Cables run along the corner uprights of a laboratory robot's column. This part clamps them, and must stack so that one screw holds one to three layers.

- Each layer holds two cables of Ø5 mm, 15 mm apart, without cutting their sheaths. Thinner leads get a rubber sleeve.
- In most places it lies on the flat inside of a steel angle, 27 mm wide between inner corner and edge. The M4 screw stands 13.2 mm from that corner, midway between the cables.
- The cables must not slip when the loose length beyond the clamp moves.
- Layers are added or taken off by hand during rewiring.
- Indoor use, 15 to 30 °C.
- Quantity: 22 a year.

Twenty-two a year do not pay for a mould, so I saw blocks from acetal strip and mill the grooves. Acetal cuts cleanly and is smooth against the sheaths.

Each block is 25.4 × 18 × 6.6 mm, which fits the 27 mm flat. The two ways are 5.6 mm wide and 4.3 mm deep. A 5 mm cable is squeezed by 0.7 mm, or 14%, and has room to spread sideways. The ways open toward the upright, so the steel closes the first layer and each block's flat back closes the next. One shape therefore serves every stack.

A 4.5 mm hole in the middle clears the M4 screw and pulls evenly on both cables. The walls beside the ways are about 2.4 mm, and the floor is 2.3 mm.

At both ends of the ways and of the flat back, a moving cable bends over the edges, and sharp ones would wear its sheath. I therefore break the edges of both ends by 0.4 mm all round, by hand.

The model, in CadQuery:

```python
"""Cable cleat. The origin is on the screw's axis, in the face that lies on the upright; y points away from the upright, and z runs along the cables."""

import cadquery as cq

CLEAR = {2: 2.4, 2.5: 2.9, 3: 3.4, 4: 4.5, 5: 5.5, 6: 6.6}
CLEAT_W = 25.4
CLEAT_H = 18
CLEAT_T = 6.6
CLEAT_WAY_X, CLEAT_WAY_W, CLEAT_WAY_H = 7.5, 5.6, 4.3  # a way squeezes a cable of 5 by 14%; thinner leads wear a rubber sleeve there
EDGE_BREAK = 0.4  # at both ends, where the moving cables bend over the edges

ways = (
    cq.Workplane("XY")
    .rarray(2 * CLEAT_WAY_X, 1, 2, 1)
    .box(CLEAT_WAY_W, 2 * CLEAT_WAY_H, CLEAT_H)
)

result = (
    cq.Workplane("XY")
    .box(CLEAT_W, CLEAT_T, CLEAT_H, centered=(True, False, True))
    .cut(ways)
    .faces(">Y")
    .workplane(origin=(0, 0, 0))
    .hole(CLEAR[4])
    .faces("<Z or >Z")
    .edges()
    .chamfer(EDGE_BREAK)
)
```
